Players set the tightness of each face of a puzzle cube by turning a small part between a spring and a nut. Heights are from the cube's middle, along the face's axle.

- Spring below: 6.6 mm outside and 5.4 mm inside, pushing outward with 2.3 to 4.4 N.
- Nut above: a 4.8 mm sleeve on the axis, and an underside with two equal stairs of six V notches. The notches are 30° apart with 45° flanks and start 3.8 mm from the axis. Their peaks run from 24.7 down to 23.7 mm in steps of 0.2 mm. The flat underside that they are cut into is at 23.2 mm.
- The nut's hexagon is 10 mm across flats and covers the middle, so a tool must reach past it from outside.
- Room: 15.5 mm diameter.
- It must stay in its notch during play, and click on when turned by hand.
- 1.2 million a year, for indoor use with silicone oil.

Two stairs half a turn apart call for two opposite teeth, so that the spring's push stays balanced. The dial is a disc 13 mm across and 1.1 mm thick, with a 5.0 mm hole that turns freely on the 4.8 mm sleeve. The disc covers the whole spring end.

The teeth lie between 4.1 and 5.3 mm from the axis. Their flanks are at 45° like the notches, and their tips are cut 0.2 mm short of the peak. They therefore seat on both flanks without shake, and they ride up and over when the dial is turned. At 1.7 mm to the uncut peak they keep the disc 0.2 mm clear of the nut in the highest notch, but reach only 0.3 mm into the lowest. Between the lower notches the nut is flat and the tips can rest on it, so the player must turn on until the dial clicks.

Six flutes of 2 mm diameter in the rim give the tool its grip. They lie at the edge of the disc, where a tool can reach them past the nut, although its corners cover 0.3 mm of them at every second click.

The shape has no undercut, so it is moulded in clear ABS in a plain mould parted through the disc.

The part in CadQuery (millimetres):

```python
"""Tension dial."""

import cadquery as cq

PLAY = 0.2  # between pieces that slide
GUIDE_D = 4.8
STEPS = 6
STEP = 0.2
SETTING = 2
STAIR_TOP = 24.7
DIAL_D, DIAL_T, FLUTE_D, TOOTH_H, TOOTH_AT, TOOTH_L = 13, 1.1, 2, 1.7, 4.1, 1.2
DIAL_AT = STAIR_TOP - SETTING * STEP - TOOTH_H - DIAL_T

flutes = (  # for the tool
    cq.Workplane("XY", origin=(0, 0, DIAL_AT))
    .polarArray(DIAL_D / 2, 180 / STEPS, 360, STEPS)
    .circle(FLUTE_D / 2)
    .extrude(DIAL_T)
)

tooth_top = TOOTH_H - PLAY
tooth = (
    cq.Workplane("YZ", origin=(TOOTH_AT, 0, DIAL_AT + DIAL_T))
    .polyline([(-TOOTH_H, 0), (TOOTH_H, 0), (PLAY, tooth_top), (-PLAY, tooth_top)])
    .close()
    .extrude(TOOTH_L)
)

dial = (
    cq.Workplane("XY", origin=(0, 0, DIAL_AT))
    .circle(DIAL_D / 2)
    .circle((GUIDE_D + PLAY) / 2)
    .extrude(DIAL_T)
    .cut(flutes)
    .union(tooth)
    .union(tooth.mirror("YZ"))
)

result = dial
```
